The set carries 19 L of diesel and must have about 8% of free room above it. The tank is made of two pieces. A folded cover forms the top and both sides; yours forms the floor and the front and rear walls.

Datum is the middle of the underside of the cover's top, x to the right and y rearward. The cover is 507 mm wide inside, with 1.5 mm inside bend radii, and 316 mm long. Its sides run straight to 135.5 mm below the datum, then bend outward into flanges; your floor is welded to the straight part. A rib of the frame passes 144.5 mm below the datum, so stay above it. Two surge baffles, at x ±85, run from your front wall to your rear wall.

Hose nipples enter as follows:

- suction, 10 mm spigot, in the floor at x 150, y 130
- drain, 14 mm spigot, in the floor at x 200, y 130
- return, 10 mm spigot, in the rear wall at x 60, 56.5 mm down

In the proof lift the fuel weighs double, about 2 kPa on the floor. It must stay tight for life. 400 a year.

Depth follows from the fuel. A U-shaped trough 310 mm long outside, in 1.5 mm sheet, is 307 mm long inside. Over 507 × 307 mm, 19 L stands 122 mm deep. I made the inside 132 mm deep, 20.5 L in all, which leaves the 8% for expansion. The outside of the floor is then 133.5 mm below the datum, 2 mm above the bends of the cover's sides and 11 mm clear of the rib.

It is one piece of DC01, laser cut and folded twice. Floor and end walls so have no seam between them, and the only long welds are those to the cover. The cover reaches 3 mm past each end wall, a ledge for that weld. The upper corners of the end walls are rounded to 1.5 mm to follow the cover's bends, so no gap is left there to fill.

As a plate held at its edges, the floor sees about 45 MPa at 2 kPa.

The holes are 10.2 and 14.2 mm, a slip fit for the nipples before welding. Suction and drain are in the floor, so they reach the last of the fuel.

The part in CadQuery (millimetres):

```python
"""Tank trough. The brief's datum lies at x 0, y 370, z 668.5 here."""

import cadquery as cq

T = 1.5
DRAIN_HOSE = 12
FUEL_HOSE = 8
DRAIN_HOLE, FUEL_HOLE = DRAIN_HOSE + 2.2, FUEL_HOSE + 2.2  # for the welded nipples
TANK_X, TANK_Y, TANK_Z, TANK_FLOOR = 255, (215, 525), (530, 670), 535
FUEL_OUT = (150, 500)
TANK_DRAIN = (200, 500)
FUEL_BACK = (60, 612)

wide, top = 2 * (TANK_X - T), TANK_Z[1] - T
long, high = TANK_Y[1] - TANK_Y[0], top - TANK_FLOOR

# folded sheet, inside radius T
inside = (
    cq.Workplane("XY", origin=(0, TANK_Y[0] + T, TANK_FLOOR + T))
    .box(wide + 2, long - 2 * T, high, centered=(True, False, False))
    .edges("|X and <Z")
    .fillet(T)
)
trough = (
    cq.Workplane("XY", origin=(0, TANK_Y[0], TANK_FLOOR))
    .box(wide, long, high, centered=(True, False, False))
    .edges("|X and <Z")
    .fillet(2 * T)
    .cut(inside)
)

trough = trough.edges("|Y and >Z").fillet(T)  # corners follow the cover's bends

floor = cq.Workplane("XY", origin=(0, 0, TANK_FLOOR))
back = cq.Workplane("XZ", origin=(0, TANK_Y[1], 0))
trough = (
    trough
    .cut(floor.pushPoints([FUEL_OUT]).circle(FUEL_HOLE / 2).extrude(T))
    .cut(floor.pushPoints([TANK_DRAIN]).circle(DRAIN_HOLE / 2).extrude(T, combine=False))
    .cut(back.pushPoints([FUEL_BACK]).circle(FUEL_HOLE / 2).extrude(T))
)

result = trough
```
